- Needed: 3,420,000 a year, 114 for each servo motor. Stacked 57 mm long, they carry the flux through the coils and are also the motor's outer body.
- Datum: the shaft's axis; angles from one flat of the body.
- Inside turns an eight-pole rotor, 74.6 mm across, at up to 3000 rpm, with about 0.85 mWb a pole.
- Twelve coils, one to a tooth, 30° apart, the first at 0°. They are wound in place by a needle that needs a 3 mm opening. With its insulation, each coil lies between 39.3 and 54 mm from the axis.
- The housings at both ends are octagons, about 129 mm across flats at the joints; the body may be 130 mm at most.
- Four M5 tie bolts pass on a 126 mm circle at 22.5°, 112.5° and so on. A 7 mm spring sleeve surrounds one of them.
- The outside meets coolant spray.

Eight poles at 3000 rpm turn the flux over at 4 × 50 = 200 Hz, so the body must be thin sheet to limit eddy currents. It is 0.5 mm M400-50A, punched in a progressive die.

The 76 mm bore leaves a 0.7 mm air gap. Teeth are 10 mm wide: if one carries a whole pole's flux, it sees 0.00085 / (0.010 × 0.057) = 1.5 T. Their tips close each slot to the needle's 3 mm.

The slots widen outward to a floor at 54 mm, which leaves 11 mm of yoke behind those that face a flat. The bolt holes go into four corners of the octagon, where there is iron to spare, and keep about 5 mm to the nearest slot.

All four holes are 7 mm, though only one takes the sleeve. The sheet then repeats every quarter turn and can be stacked in any of four positions.

Punched edges rust in coolant, and loose sheets would let it through to the coils. So the sheets are bonded by baking varnish, and the outside of the finished stack is painted.

CAD program (CadQuery, mm):

```python
"""Stator sheet."""

import math
import cadquery as cq

FRAME = 130  # across the flats of the body
CORNER_R = 1.5
SCREW_PCD = 126
TIE_ANGLE = 22.5
SLEEVE_D = 7
SHEET_T = 0.5
TEETH = 12
BORE_D, TOOTH_W, SLOT_MOUTH = 76, 10, 3
TIP_BACK, SLOT_TOP, SLOT_FLOOR, SLOT_R, TIP_R = 39.2, 40.5, 54, 1.25, 0.55  # three distances from the axis, along the slot, and two corner radii


def polar(radius, angle):
    return (radius * math.cos(math.radians(angle)), radius * math.sin(math.radians(angle)))


def circle_of(diameter, count, first):
    return [polar(diameter / 2, first + 360 * k / count) for k in range(count)]


TIE_POINTS = circle_of(SCREW_PCD, 4, TIE_ANGLE)


def octagon(across, radius, height):
    corners = circle_of(across / math.cos(math.pi / 8), 8, 22.5)
    return cq.Workplane("XY").polyline(corners).close().extrude(height).edges("|Z").fillet(radius)


def slot_side(along):
    """Half the width of a slot, that far from the axis."""
    half = math.pi / TEETH
    return along * math.tan(half) - TOOTH_W / 2 / math.cos(half)


def slot_corners():
    """A slot along +x, with its mouth: x, y and the radius of each corner."""
    side = [(BORE_D / 2 - 1.5, SLOT_MOUTH / 2, 0.3), (TIP_BACK, SLOT_MOUTH / 2, 0.3), (SLOT_TOP, slot_side(SLOT_TOP), TIP_R), (SLOT_FLOOR, slot_side(SLOT_FLOOR), SLOT_R)]
    return [(x, -y, r) for x, y, r in side] + side[::-1]


def rounded_prism(corners, height):
    prism = cq.Workplane("XY").polyline([corner[:2] for corner in corners]).close().extrude(height)
    for x, y, radius in corners:
        prism = prism.edges(cq.selectors.NearestToPointSelector((x, y, height / 2))).fillet(radius)
    return prism


def stator_sheet(rim):
    sheet = rim.faces(">Z").workplane(origin=(0, 0, 0)).hole(BORE_D)
    slot = rounded_prism(slot_corners(), SHEET_T)
    for k in range(TEETH):
        sheet = sheet.cut(slot.rotate((0, 0, 0), (0, 0, 1), (180 + 360 * k) / TEETH))
    return sheet


rim = (
    octagon(FRAME, CORNER_R, SHEET_T)
    .faces(">Z")
    .workplane(origin=(0, 0, 0))
    .pushPoints(TIE_POINTS)
    .hole(SLEEVE_D)
)

result = stator_sheet(rim)
```
